The battery of a quadcopter is strapped onto a smooth laminate roof. It needs something under it that stops it from sliding and keeps it off the screw heads.

From the craft's centre, x to the tail:
- The battery is centred at x = 12, about 40 mm wide lengthwise, and weighs 220 g.
- Strap slots 22 mm long lie across the roof at x = −6, 0, 32 and 38, each 3.8 mm wide. They must stay open.
- The roof's edge is at y = ±19.3 beside the battery, and swells out from x = 22 towards flush screws at (30.2, ±20.6).
- Heads stand 2.3 mm above the roof at (−30.2, ±20.6). A long battery may tip toward them.

The pad must stay put when the battery is torn off in a crash, and in the wet. Without its battery, the whole craft may stand 45 mm high, and the roof's top is at 36 mm. 400 a year.

Grip and a little give call for rubber. Sheet with its own adhesive sticks to the roof without screws under the battery. A laser cuts it with the liner on, so the outline costs no die at 400 a year.

The sheet is 3 mm thick. That lifts the battery 0.7 mm above the highest screw heads and puts the top at 39 mm, well inside the height limit.

The pad is 46 mm long, a little more than the battery. Its middle fills the space between the two inner strap slots, 0.9 mm clear of the front one and 1.5 mm of the rear one. Narrow strips run on past the ends of the slots, so the battery is also supported near its front and rear edges. A large window and two small openings are cut through the middle.

The part in build123d (millimetres):

```python
"""Battery pad. x and y run from the craft's centre; z = 0 is the roof's top."""

import math
from typing import NamedTuple
from build123d import *

class Lobe(NamedTuple):
    """A round end of an outline, about a centre. The other stations of an outline are corners (x, y, radius)."""
    x: float
    y: float
    r: float


PAD_T = 3
PAD_HALF = [(28.6, 12.1, 2), (35.4, 12.1, 1.5), (35.4, 15.9, 1.5), (27.3, 16.7, 3), (25, 20, 2), (19.8, 17.9, 8),
            (-10.6, 17.9, 1.5), (-10.6, 12.3, 1.5), (2.8, 12.3, 2.5)]
PAD_WINDOW_HALF = [(25.4, 5.1, 1.5), (19.3, 8.6, 2), (7, 8.6, 1.5)]
PAD_EYE = [(18, 12.9, 0.8), (24.3, 9.1, 0.8), (25.7, 13.1, 0.8), (23.3, 15.3, 0.8)]


def flipped(stations):
    """The same stations on the other side of the x axis, in the opposite order."""
    return [Lobe(s.x, -s.y, s.r) if isinstance(s, Lobe) else (s[0], -s[1], s[2]) for s in reversed(stations)]


def whole(half):
    return half + flipped([s for s in half if s[1]])


def outline(stations):
    """A face of straight lines and tangent arcs through corners and round lobes; past lobes it runs counter-clockwise."""
    spots = [(Vector(s[0], s[1]), s.r if isinstance(s, Lobe) else 0) for s in stations]
    ways = [(b - a).normalized().rotate(Axis.Z, math.degrees(math.asin((ra - rb) / (b - a).length)))
            for (a, ra), (b, rb) in zip(spots, spots[1:] + spots[:1])]
    bends = []
    for station, (at, lobe), come, go in zip(stations, spots, ways[-1:] + ways, ways):
        if lobe:
            bends.append((at + come.rotate(Axis.Z, -90) * lobe, come, at + go.rotate(Axis.Z, -90) * lobe))
        else:
            lead = station[2] * math.tan(math.radians(come.get_angle(go)) / 2)
            bends.append((at - come * lead, come, at + go * lead))
    edges = []
    for (start, come, end), following in zip(bends, bends[1:] + bends[:1]):
        if start != end:
            edges.append(Edge.make_tangent_arc(start, come, end))
        edges.append(Edge.make_line(end, following[0]))
    face = Face(Wire(edges))
    return face if face.normal_at().Z > 0 else -face


def pad_sketch():
    with BuildSketch() as sketch:
        add(outline(whole(PAD_HALF)))
        add([outline(whole(PAD_WINDOW_HALF)), outline(PAD_EYE), outline(flipped(PAD_EYE))], mode=Mode.SUBTRACT)
    return sketch.sketch


with BuildPart() as pad:
    extrude(pad_sketch(), PAD_T)

result = pad.part
```
